- Tightens a vacuum flange clamp by finger and thumb, up to 1 N m, giving 1 kN in the bolt.
- Datum: centre of the seat, with the bolt's axis upright.
- Bolt: stainless steel, M5 × 0.8; its tip stands about 20 mm above the seat when tight.
- Seat: flat, 11.5 mm wide, sunk 1.5 mm into a lug and crossed by a 5.4 mm slot.
- Beside it is the clamp's ring, 27.5 mm in outer radius, its centre 31.5 mm to one side and 12 mm below the seat. The bolt can lean about 2° toward it, turning about a point some 20 mm below the seat. The nut must still turn freely.
- It may sweep a circle of up to 35 mm.
- Handled in clean rooms, wiped with alcohol, baked with the line at up to 150 °C.
- 50,000 are needed each year.

Two thin wings on a threaded hub suit zinc die casting, parted in the plane of the wings. Zinc also runs on a stainless thread without galling. Nickel over copper keeps the surface from shedding oxide. The thread is tapped after plating, so the coating cannot tighten it.

The hub's base is 10.6 mm across, to sit in the 11.5 mm seat. The hub is 11.7 mm high, which gives the soft metal more than two diameters of thread.

The wings span 29 mm and rise to 24.4 mm, above the bolt's tip, with an 8.7 mm gap for the bolt between them. Finger and thumb, each pressing 12 mm from the axis, need about 42 N apiece for 1 N m. The wings' undersides curve up and outward, passing the ring by 2.2 mm with the bolt upright and by about 1 mm when it leans. Each wing has a 4 mm rim round a 1.6 mm web, with bevelled pockets that leave the die.

Zinc creeps in a bake, so the nut needs tightening again afterwards.

The part in CadQuery (millimetres):

```python
"""Wing nut."""

import math

import cadquery as cq

DRAFT, EDGE_R = 2, 0.8
THREAD_D = 5
HUB_D, HUB_TOP_D, HUB_H, HUB_EDGE = 10.6, 9.3, 11.7, 0.3
NUT_H, NUT_SPAN, WING_GAP = 24.4, 29, 8.7
WING_FOOT, WING_BELLY = 2.8, (11.5, 11.2)
WING_RIM, WING_BEVEL = 1.35, 47
WING_T, WEB_T = 4, 1.6
tapped = True

inner, outer = WING_GAP / 2, NUT_SPAN / 2
wing = (
    cq.Workplane("XY")
    .moveTo(inner, WING_FOOT)
    .threePointArc(WING_BELLY, (outer, NUT_H))
    .lineTo(inner, NUT_H)
    .close()
    .val()
)
rim = cq.Sketch().face(wing).vertices(">Y").fillet(1.1)

# bevelled pocket that leaves the web
bevel = (WING_T - WEB_T) / 2 * math.tan(math.radians(WING_BEVEL))
mouth = wing.offset2D(-WING_RIM, "intersection")[0]
floor = wing.offset2D(-WING_RIM - bevel, "intersection")[0]
pocket = cq.Solid.makeLoft(
    [
        mouth.moved(cq.Location((0, 0, WING_T / 2))),
        floor.moved(cq.Location((0, 0, WEB_T / 2))),
    ]
)

wings = (
    cq.Workplane("XY")
    .placeSketch(rim)
    .extrude(WING_T / 2, taper=DRAFT)
    .faces(">Z")
    .edges()
    .fillet(EDGE_R)
    .cut(cq.Workplane(obj=pocket))
    .rotate((0, 0, 0), (1, 0, 0), 90)
    .mirror("XZ", union=True)
    .mirror("YZ", union=True)
)

hub = (
    cq.Sketch()
    .polygon(
        [
            (0, 0),
            (HUB_D / 2, 0),
            (HUB_TOP_D / 2, HUB_H - 0.2),
            (THREAD_D / 2, HUB_H),
            (0, HUB_H),
            (0, 0),
        ]
    )
    .vertices(
        cq.selectors.BoxSelector(
            (HUB_TOP_D / 2 - 1, -1, -1), (HUB_D / 2 + 1, HUB_H, 1)
        )
    )
    .fillet(HUB_EDGE)
)
nut = wings.union(
    cq.Workplane("XZ").placeSketch(hub).revolve(360, (0, 0, 0), (0, 1, 0))
)
if tapped:
    nut = nut.cut(cq.Workplane("XY").circle(THREAD_D / 2).extrude(NUT_H))

result = nut
```
